Cable supports are needed at four places on a robot arm, and one part should serve all of them.

Each place has a milled pad with two M6 threads 76 mm apart; cap screws hold the part, with heads 6 mm high. The leads run parallel to the line of the threads.

What it must do:
- hold either a 23 mm conduit or sleeved leads of 9 to 11 mm with cable ties;
- keep the conduit off the screw heads;
- stay below 53 mm above the pad, where a cover closes two of the places;
- bear a 50 N pull from the leads;
- survive workshop dust and splash.

The arm is built 200 times a year, so 800 are needed.

One L-shaped bracket suits both lead sizes, because a tie draws either against a flat upright. It is laser-cut from 3 mm S355, bent once and painted.

The foot is 98 x 24 mm with two 6.6 mm holes. The upright is 40 mm wide and 40 mm high, under the 53 mm limit. Two level slots of 12 x 4 mm, with a 12 mm bridge between them, put the middle of the tie 24 mm above the pad.

That height clears the screws: the underside of a 23 mm conduit is at about 12 mm, and the heads end at 3 + 6 = 9 mm.

A 50 N pull at 24 mm bends the upright with 50 x 24 / (40 x 3² / 6) = 20 MPa.

The model, in OpenSCAD:

```openscad
// Short tie bracket.

$fn = 96;

BRACKET_T = 3;
BRACKET_HOLES = 76;
// the upright of a tie bracket: its width, bend radius and rim
TAB_W = 40;
TAB_R = 3;
TIE_RIM = 16;

face = 16;
height = 24;
t = BRACKET_T;
top = height + TIE_RIM;
eps = 0.01;

function arc(centre, r, from, to, steps = 24) =
    [for (i = [0 : steps])
        let (a = from + (to - from) * i / steps)
        centre + r * [cos(a), sin(a)]];

// Two slots with a bridge between them.
module tie_slots(y) {
    for (k = [-8, 8])
        hull()
            for (x = [-4, 4])
                translate([x, y + k]) circle(r = 2);
}

module plate() {
    linear_extrude(t)
        difference() {
            offset(r = 8) square([BRACKET_HOLES + 22 - 16, 24 - 16], center = true);
            for (x = [-BRACKET_HOLES / 2, BRACKET_HOLES / 2])
                translate([x, 0]) circle(r = 3.3);
        }
}

module upright() {
    bend = [face - TAB_R, t + TAB_R];
    difference() {
        rotate([90, 0, 90])
            linear_extrude(TAB_W, center = true)
                polygon(concat(
                    [[10, 0]],
                    arc(bend, TAB_R + t, -90, 0),
                    [[face + t, top], [face, top]],
                    arc(bend, TAB_R, 0, -90),
                    [[10, t]]
                ));
        translate([0, face + t + eps, 0])
            rotate([90, 0, 0])
                linear_extrude(t + 2 * eps) tie_slots(height);
    }
}

union() {
    plate();
    upright();
}
```
